The way covers of a machine tool come forward past its base. Design the enclosure piece that closes this place below the front apron and keeps coolant inside.

- Datum: x from the machine's middle, y rearward from the apron's face, z from the floor, in mm.
- Apron: its opening is 820 wide and ends above at z = 604, under a flange 25 deep. M5 screws come down through that flange at x = ±280 and ±360, y = 14. On both sides of the opening the apron's face ends below at z = 499; from there its underside slopes back and down to y = 106, z = 402, and meets the box's sides.
- Base: front face at y = 110. Its rim, at z = 400 for x = 320 to 435 on each side, leads into the chip troughs.
- Way covers: they reach y = 28, x = ±245 and z = 598.
- The joints to apron and base get a 12 mm bead of sealant.
- Coolant and fine chips inside, shoes and trolleys outside.
- 400 a year.

This is a shallow tray on edge: a face 819 x 202 mm with floor and sides 112 mm deep.

- **Depth:** floor and sides end at y = 109, 1 mm before the base, a gap that the sealant bridges.
- **Floor:** its upper face is at z = 404, above the base's rim at 400. Coolant that gets in runs back to the troughs once it tops the bead.
- **Top flange:** it lies under the apron's flange and carries four M5 threads. It ends at y = 25, 3 mm before the way covers.
- **Sides:** 0.5 mm of play each way in the apron's opening.
- **Corners:** the flanges meet edge to edge and are welded. Open bend reliefs would leak at the lowest points. The bent sheet has an opening of 4 x 4 mm at each corner of the face, where two bends meet. Weld fills all four and is ground round, 0.1 mm below the bends, before the box is coated.

The face stands 3 mm before the apron's.

It is 2 mm DC01, laser cut and bent, which needs no press tool at 400 a year. Powder coat follows the welding, so that the seams are covered.

The model, in build123d:

```python
"""Front box."""

import math
from functools import cache
from build123d import *

SHEET, LIP = 2, 25  # panel thickness, which is also the bend radius; usual flange
CAP_HEAD = {4: (7, 3), 5: (8.5, 4), 6: (10, 5), 8: (13, 6), 10: (16, 8), 12: (18, 10), 14: (21, 12), 16: (24, 14)}  # ISO 4762: head, key
BUTTON_HEAD = {4: (7.6, 2.2, 2.5), 5: (9.5, 2.75, 3), 6: (10.5, 3.3, 4), 8: (14, 4.4, 5)}  # ISO 7380: head, height, key
CUT = Mode.SUBTRACT


def spot(axis, w, u=0, v=0):
    return Vector({"X": (w, u, v), "Y": (u, w, v), "Z": (u, v, w)}[axis])


def rect(u0, u1, v0, v1, r=0):
    """Its edges are numbered bottom, right, top, left."""
    return [(u0, v0, r), (u1, v0, r), (u1, v1, r), (u0, v1, r)]


def contour(points, lay, closed=True):
    """A wire through (u, v) or (u, v, corner radius); lay puts a point into space."""
    corners = []
    for k, (u, v, *r) in enumerate(points):
        p = Vector(u, v)
        if r and r[0]:
            a, b = ((Vector(*points[j % len(points)][:2]) - p).normalized() for j in (k - 1, k + 1))
            half = math.acos(a.dot(b)) / 2
            corner = [p + a * (r[0] / math.tan(half)), p + (a + b).normalized() * (r[0] / math.sin(half) - r[0]), p + b * (r[0] / math.tan(half))]
        else:
            corner = [p]
        corners.append([lay(q.X, q.Y) for q in corner])
    edges = []
    for k, corner in enumerate(corners):
        if len(corner) == 3:
            edges.append(Edge.make_three_point_arc(*corner))
        onward = corners[(k + 1) % len(corners)][0]
        if (closed or k < len(corners) - 1) and (onward - corner[-1]).length > 1e-6:
            edges.append(Edge.make_line(corner[-1], onward))
    return Wire(edges)


def prism(axis, a, b, *outlines, mode=Mode.ADD):
    """Extrudes sketches along an axis from a to b."""
    add([Solid.extrude(Face(contour(o, lambda u, v: spot(axis, a, u, v))), spot(axis, b - a)) for o in outlines], mode=mode)


def turned(*profile, mode=Mode.ADD):
    """Revolves (radius, z) about Z."""
    add(Solid.revolve(Face(contour(profile, lambda r, z: Vector(r, 0, z))), 360, Axis.Z), mode=mode)


def circle(d, n, start=0, centre=(0, 0)):
    """n places on a pitch circle."""
    return [polar(d / 2, start + 360 * k / n, centre) for k in range(n)]


def polar(r, angle, centre=(0, 0)):
    return centre[0] + r * math.cos(math.radians(angle)), centre[1] + r * math.sin(math.radians(angle))


def grid(us, vs):
    return [(u, v) for u in us for v in vs]


def hexagon(across_flats, centre=(0, 0)):
    return circle(across_flats / math.cos(math.radians(30)), 6, 0, centre)


def folded(path, t=SHEET):
    """The section of a sheet that is bent along path, with its thickness to the left (negative: right) and an inside radius of one thickness."""
    p = [Vector(*q) for q in path]
    lefts = [Vector(-(b - a).Y, (b - a).X).normalized() for a, b in zip(p, p[1:])]
    near, far = [], []
    for q, m, n in zip(p, [lefts[0], *lefts], [*lefts, lefts[-1]]):
        turn, other = m.cross(n).Z * t, q + (m + n) * (t / (1 + m.dot(n)))
        radii = (0, 0) if abs(turn) < 1e-6 else (2 * abs(t), abs(t)) if turn > 0 else (abs(t), 2 * abs(t))
        near.append((q.X, q.Y, radii[0]))
        far.append((other.X, other.Y, radii[1]))
    return near + far[::-1]


def panel(axis, at, way, outline, flanges, t=SHEET, closed=False):
    """A sheet with its outer face at `at` and its thickness toward `way`. flanges: {edge number: legs, or (legs, short at its start, short at its end)};
    legs is a depth, or a path of (inward, depth). Corners are left with a relief, or are closed edge to edge for welding."""
    prism(axis, at, at + way * t, outline)
    normal, setback, seam = spot(axis, way), 2 * t, t + 0.2
    relief = setback if closed else setback + 1
    corners = [spot(axis, at, *q[:2]) for q in outline]
    hand = math.copysign(1, sum(a.cross(b).dot(normal) for a, b in zip(corners, corners[1:] + corners[:1])))
    zones, folds = [], []
    for k, flange in flanges.items():
        legs, first, last = flange if isinstance(flange, tuple) else (flange, relief, relief)
        a, b = corners[k], corners[(k + 1) % len(corners)]
        along = (b - a).normalized()
        inward = normal.cross(along) * hand
        section = folded([(setback + 0.5, 0), (0, 0), *(legs if isinstance(legs, list) else [(0, legs)])], -t)
        zones.append(Solid.extrude(Face(contour(rect(0, setback, 0, t), lambda s, h: a + inward * s + normal * h)), b - a))
        folds.append(Solid.extrude(Face(contour(section, lambda s, h: a + along * first + inward * s + normal * h)), b - a - along * (first + last)))
        if closed:
            folds.append(Solid.extrude(Face(contour(rect(0, t, setback, legs), lambda s, h: a + along * seam + inward * s + normal * h)), b - a - along * (2 * seam)))
    add(zones, mode=CUT)
    add(folds)


def frame(origin, z_dir, x_dir=None):
    return Plane(origin, x_dir=x_dir, z_dir=z_dir).location


@cache
def make_cap_screw(d, length):
    head, key = CAP_HEAD[d]
    with BuildPart() as screw:
        turned((0, -length), (d / 2 - 0.6, -length), (d / 2, 0.6 - length), (d / 2, 0), (head / 2, 0), (head / 2, 0.9 * d), (head / 2 - 0.1 * d, d), (0, d))
        prism("Z", 0.45 * d, d, hexagon(key), mode=CUT)
    return screw.part


@cache
def make_button_screw(d, length):
    head, high, key = BUTTON_HEAD[d]
    with BuildPart() as screw:
        turned((0, -length), (d / 2 - 0.5, -length), (d / 2, 0.5 - length), (d / 2, 0), (head / 2, 0), (head / 2, 0.15 * high), (0.45 * head, 0.4 * high), (0.21 * head, high), (0, high))
        prism("Z", 0.4 * high, high, hexagon(key), mode=CUT)
    return screw.part


class Screws:
    """A pattern of like screws. Their heads bear at `at` on the axis, on the side that its sign gives ("+Z": from above)."""

    def __init__(self, d, length, side, at, points, within=Location(), button=False):
        self.d, self.length, self.button = d, length, button
        self.places = [within * frame(spot(side[1], at, *p), spot(side[1], int(side[0] + "1"))) for p in points]
        self.way = tuple(round(v, 4) for v in Plane(self.places[0]).z_dir)
        self.bought = {"bought": f"ISO7380 M{d}x{length}", "finish": "zinc steel"} if button else {"bought": f"ISO4762 M{d}x{length}"}

    def copies(self):
        screw = (make_button_screw if self.button else make_cap_screw)(self.d, self.length)
        return [place * screw for place in self.places]

    def cutters(self, d, z0, z1, origin):
        return [Solid.make_cylinder(d / 2, z1 - z0, Plane(origin.inverse() * place * Pos(0, 0, z0))) for place in self.places]


def sheet_screws(side, at, points, within=Location(), length=10):
    return Screws(5, length, side, at, points, within, button=True)


def tap(*patterns, origin=Location()):
    add([c for s in patterns for c in s.cutters(s.d, -s.length - s.d / 2, 0, origin)], mode=CUT)


BASE_FRONT = 110
BOX_HALF, BOX_TOP, BOX_UNDER = 410, 604, 402  # the front box
FRONT_BOX_SCREWS = sheet_screws("+Z", BOX_TOP + SHEET, grid((-360, -280, 280, 360), [14]))


@cache
def make_front_box():
    deep, bend = BASE_FRONT + 2, 2 * SHEET  # the latter is the bends' outside radius
    side, under, top = BOX_HALF - 0.5 - bend, BOX_UNDER + bend, BOX_TOP - bend
    corners = [(side, top, (1, 0, 0)), (-side, top, (0, 0, 1)), (-side, under, (-1, 0, 0)), (side, under, (0, 0, -1))]
    with BuildPart() as box:
        panel("Y", -3, 1, rect(0.5 - BOX_HALF, BOX_HALF - 0.5, BOX_UNDER, BOX_TOP), {0: deep, 1: deep, 2: LIP + 3, 3: deep}, closed=True)
        # Weld fills the face's corners, where the bends leave openings; it is ground round, just below the bends
        add([Solid.make_sphere(bend - 0.1, Plane((x, bend - 3, z), x_dir=way, z_dir=(0, -1, 0)), angle1=0, angle2=90, angle3=90) for x, z, way in corners])
        tap(FRONT_BOX_SCREWS)
    return box.part


result = make_front_box()
```
